- One half of a boarding ladder's central spine: a front and a rear leg, joined at the bottom, with three folding steps between them.
- Datum: the legs' top ends, midway between front and rear.
- Steps pivot on 8.7 mm pins running front to back, 237, 504 and 771 mm down. A 50.8 mm sleeve on each pin is clamped between the legs.
- At the front each pin is held by a countersunk M6 screw, head 13.44 mm across, which must not stand proud.
- Folded, the lowest tread hangs between the legs, 45 mm wide, to 939 mm down.
- A second spine half stands alongside, centre planes 40 mm apart; a 17.7 mm lug on each step must just fit between the two.
- An 8 mm steel plate is welded between the leg tops.
- Load: 5.9 kN down at any one pivot.
- Sea water, bare hands. 2,000 a year; hand welding is scarce.

One tube bent into a U gives both legs and the bottom without a weld. The second half and the lug leave room for 22.2 mm of tube, so I take 22.2 x 2 mm in 316. Each inner wall then bears 2,950 / (8.7 x 2) = 170 MPa at the pin, within 1.5 times the 205 MPa yield.

The sleeves set the legs 73 mm apart on centres. That makes the bend radius 36.5 mm, 1.6 diameters, which a mandrel bender can form. The legs run straight for 945 mm, so the bend starts 6 mm below the hanging tread.

At each pivot the front wall is pressed into a dimple 2.5 mm deep that sinks the screw's head. A 6 mm pilot hole flares to size under the punch; the other walls are drilled 8.9 mm in line, in a jig, after the top plate is welded in. A 3 mm hole in the bend drains the tube. The tube is polished.

The part in CadQuery (millimetres):

```python
"""Long loop."""

import cadquery as cq

TUBE_D, BEND_R = 22.2, 36.5  # 7/8 in tube; the legs of a loop are two radii apart
TUBE_WALL, DRAIN_D = 2, 3
LONG_LEG = 945
STEPS, STEP_PITCH, FIRST_PIVOT = 3, 267, 237
DIMPLE_D, DIMPLE_DEPTH, CSK_D = 26, 2.5, 13.44  # seat of an ISO 10642 M6 head
PIVOT_HOLE = 8.9
TUBE_R, BORE_R = TUBE_D / 2, TUBE_D / 2 - TUBE_WALL
CROWN_X = BEND_R + TUBE_R  # the outside of a leg
LONG_PIVOTS = [-FIRST_PIVOT - k * STEP_PITCH for k in range(STEPS)]


def turned(*outline):
    """A solid of revolution about z, from its (radius, z) corners."""
    return cq.Workplane("XZ").polyline(outline).close().revolve(360, (0, 0, 0), (0, 1, 0))


def dimple(sink):
    """The punch that forms a dimple; sunk by one wall, it gives the dimple's inside."""
    rim, seat = CSK_D / 2 + 0.4 * sink, DIMPLE_DEPTH + sink
    return turned((0, 1), (DIMPLE_D / 2, 1), (DIMPLE_D / 2, -sink), (rim, -seat), (0, -seat - rim))


path = (
    cq.Workplane("XZ")
    .moveTo(BEND_R, 0)
    .lineTo(BEND_R, -LONG_LEG)
    .threePointArc((0, -LONG_LEG - BEND_R), (-BEND_R, -LONG_LEG))
    .lineTo(-BEND_R, 0)
    .wire()
)


def rod(radius, sink):
    solid = cq.Workplane("XY", origin=(BEND_R, 0, 0)).circle(radius).sweep(path)
    punch = dimple(sink).rotate((0, 0, 0), (0, 1, 0), 90)
    for z in LONG_PIVOTS:
        solid = solid.cut(punch.translate((CROWN_X, 0, z)))
    return solid


pivot_holes = (
    cq.Workplane("YZ")
    .pushPoints([(0, z) for z in LONG_PIVOTS])
    .circle(PIVOT_HOLE / 2)
    .extrude(2 * CROWN_X, both=True)
)
drain = (
    cq.Workplane("XY", origin=(0, 0, -LONG_LEG - BEND_R))
    .circle(DRAIN_D / 2)
    .extrude(-TUBE_D)
)

result = rod(TUBE_R, 0).cut(rod(BORE_R, TUBE_WALL)).cut(pivot_holes).cut(drain)
```
